A thumb presses this key on the front of a pipette to push off the used tip. It drives a steel bar straight down, 6 mm, and a spring lifts it again.

Datum: the bar's axis, at the height of the bar's shoulder with the key at rest.

- Bar: 2.5 mm; above the shoulder an M2 x 0.4 thread, 5.5 mm long. It is screwed in from below.
- Return spring: 3.8 mm outside, round the bar, pressing up at 6 mm below the datum.
- Shell hole: 21.1 mm wide, from 3.4 mm behind the bar to 7.7 in front, corners 2.3 mm behind and 6.3 in front.
- Ledge round the hole: 0.5 mm above the datum at 7.4 mm in front, falling forwards at 12°. It must stop the key after 6 mm.
- Shell wall above the ledge: 2.9 mm behind the bar; the hole's outline carries on up into it as a recess.
- Load: 13 N in use, 45 N if a tip jams, pressed about 3 mm in front of the bar.
- Ethanol wipes; 20,000 a year.

The key slides in a plastic hole thousands of times, so it is moulded in acetal, which runs dry on the shell.

A stem 20.5 mm wide fills the hole with 0.3 mm of play a side at its top and keeps the key from turning on the round bar. Above it a cap, 25.8 mm wide, overhangs the hole. Its underside slopes at the ledge's 12° and waits 6 mm above it, so the rim lands flat, on a strip about 0.5 mm wide inside its rounded edge, and the shell takes the thumb's excess.

The thumb presses in front of the bar, which bends the joint. The bar therefore enters a plain 2.6 mm socket, 6 mm deep, before the M2 thread begins, and the socket carries the bending. The push goes through the bar's shoulder: 45 N on 1.77 mm² is 25 MPa, which acetal bears.

The stem is cored from below to walls of about 1.2 to 1.7 mm, with a boss round the socket whose end seats the spring. The thread is drilled and tapped after moulding.

The part in CadQuery (millimetres):

```python
"""Ejector key, drawn from the pipette's origin: the datum lies at (0, -10.3, 250.5), with z up and -y to the front."""

from math import radians, tan
import cadquery as cq

LEAD_IN = 0.2
EJECT = 6
BAR_D = 2.5
BAR_Y = -10.3
BAR_TOP = 250.5
BAR_THREAD = (2, 0.4, 5.5)
KEY_TAP = 6.5
KEY_DRILL = 8
LEDGE_Y = -17.7
LEDGE_Z = 251
LEDGE_SLOPE = 12
KEY_BACK, KEY_FOOT, KEY_TOP, STEM_W, CAP_W, CAP_FRONT = -7.2, 244.5, 272.4, 20.5, 25.8, -20.4


def outline(z, w, back, front, back_r, front_r):
    """A closed outline, 2 w wide, with its own corner radius at the back and at the front."""
    sketch = (
        cq.Sketch()
        .polygon([(w, back), (-w, back), (-w, front), (w, front), (w, back)])
        .vertices(">Y")
        .fillet(back_r)
        .reset()
        .vertices("<Y")
        .fillet(front_r)
        .reset()
    )
    return cq.Workplane("XY", origin=(0, 0, z)).placeSketch(sketch)


def across(*corners, width=80):
    """A side view (y, z) drawn out across the handle."""
    return cq.Workplane("YZ").polyline(corners).close().extrude(width / 2, both=True)


def ledge(y):
    return LEDGE_Z + (y - LEDGE_Y) * tan(radians(LEDGE_SLOPE))


def stem_outline(z, grow=0):
    return outline(z, STEM_W / 2 + grow, KEY_BACK + grow, LEDGE_Y - grow, 2 + grow, 6 + grow)


def key_roof():
    return across((-25, KEY_FOOT), (0, KEY_FOOT), (0, KEY_TOP - 5.2), (-11.5, KEY_TOP - 5.2), (-25, KEY_TOP - 12.5))


def bore(z, radius, depth):
    return cq.Workplane("XY", origin=(0, BAR_Y, z)).circle(radius).extrude(depth)


tapped = True

cap = (
    outline(LEDGE_Z + EJECT - 1, CAP_W / 2, KEY_BACK + 0.2, CAP_FRONT, 5.2, 7.6)
    .extrude(18, taper=3)
    .intersect(across((-25, ledge(-25) + EJECT), (0, ledge(0) + EJECT), (0, KEY_TOP + 5), (KEY_BACK, KEY_TOP + 1), (-25, KEY_TOP - 9.5)))
)
cap = cap.faces(">Z").edges().fillet(4)
cap = cap.faces("<Z").edges().fillet(1.8)

foot = cq.Vector(0, BAR_Y, KEY_FOOT)
hollow = (
    stem_outline(KEY_FOOT, -1.5)
    .extrude(30, taper=0.8)
    .intersect(key_roof())
    .cut(cq.Workplane(obj=cq.Solid.makeCone(2.3, 2.55, 28, foot)))
)

stem = stem_outline(KEY_FOOT + 16).extrude(-16, taper=0.9)
key = cap.union(stem).cut(hollow)

# the plain socket takes the bending off the thread
lead_in = cq.Solid.makeCone(BAR_D / 2 + 0.05 + LEAD_IN, BAR_D / 2 + 0.05, 2 * LEAD_IN, foot)
key = key.cut(cq.Workplane(obj=lead_in)).cut(bore(KEY_FOOT, BAR_D / 2 + 0.05, BAR_TOP - KEY_FOOT))
if tapped:
    key = key.cut(bore(BAR_TOP, BAR_THREAD[0] / 2, KEY_TAP))
    key = key.cut(bore(BAR_TOP, (BAR_THREAD[0] - BAR_THREAD[1]) / 2, KEY_DRILL))

result = key
```
